Used coolant leaves the chip tray of a band saw through a spout in its floor, and runs down a hose to the tank. Design the spout.

- Tray: a flat floor of 2 mm steel sheet. The hole in it can be cut to suit the spout. Nothing may stand up above the floor, or coolant would be left in the tray.
- Hose: braided PVC, 18 mm bore, 24 mm outside, held by a worm-drive clamp 9 mm wide. It ends 190 mm below the tray.
- Flow: 8 l/min, by gravity alone. A strainer above keeps back chips larger than 3 mm.
- The hose is pulled off by hand for cleaning.
- Make 1,500 a year.

A plain piece of steel tube does this job: 19 mm outside, 15 mm inside, sawn to 35 mm, chamfered at its lower end and welded under the floor. It butts against the underside, so the tray drains level with its floor.

At 8 l/min the coolant runs through the 15 mm bore at 0.75 m/s (133 cm³/s / 1.77 cm²). The speed alone takes a head of about 29 mm, and the hose falls by 190. The bore is also five times as wide as the largest chip that passes the strainer.

The outside is 1 mm larger than the hose's bore, so the hose has to stretch over it and seals before the clamp is drawn tight. Of the length, about 12 mm stays bare for the weld, and 23 mm carries the hose with its 9 mm clamp. The wall is 2 mm, as thick as the tray, so both sides of the weld take the heat alike. S235 welds readily to the sheet.

The lower end has an outside chamfer of 1 mm at 45 degrees, which brings its tip down to 17 mm, so that it enters the 18 mm hose. Left square at 19 mm, it would give the hose no lead, and its sawn edge would scrape the hose and the hand that refits it. The bore is deburred at that end too.

The part in build123d (millimetres):

```python
"""Drain pipe."""

from functools import cache
from build123d import *

ADD = Mode.ADD
CUT = Mode.SUBTRACT
X, Y, Z = Vector(1, 0, 0), Vector(0, 1, 0), Vector(0, 0, 1)


def at(point, way=Z, across=None):
    """The place with its origin at point, its z along way and its x along across."""
    way = Vector(way).normalized()
    guide = Vector(across) if across is not None else (Y if abs(way.X) > 0.9 else X)
    return Plane(origin=point, x_dir=guide - way * guide.dot(way), z_dir=way).location


DRAIN_D = 19
DRAIN_BORE = 15
DRAIN_L = 35
DRAIN_LEAD_IN = 1


def bosses(diameter, places, way, length, mode=ADD):
    with Locations(*[at(place, way) for place in places]):
        Cylinder(diameter / 2, length, align=(Align.CENTER, Align.CENTER, Align.MIN), mode=mode)


def disc(diameter, z, mode=ADD):
    bosses(diameter, [(0, 0, min(z))], Z, abs(z[1] - z[0]), mode)


@cache
def make_ring(bore, outside, height):
    with BuildPart() as ring:
        disc(outside, (0, height))
        disc(bore, (0, height), CUT)
    return ring.part


def make_drain_pipe():
    """It hangs from z = 0; its far end leads the hose on, and is deburred in the bore."""
    with BuildPart() as pipe:
        add(make_ring(DRAIN_BORE, DRAIN_D, DRAIN_L))
        chamfer(pipe.edges().group_by(Axis.Z)[-1].sort_by(SortBy.LENGTH)[-1], DRAIN_LEAD_IN)
    return pipe.part


result = make_drain_pipe()
```
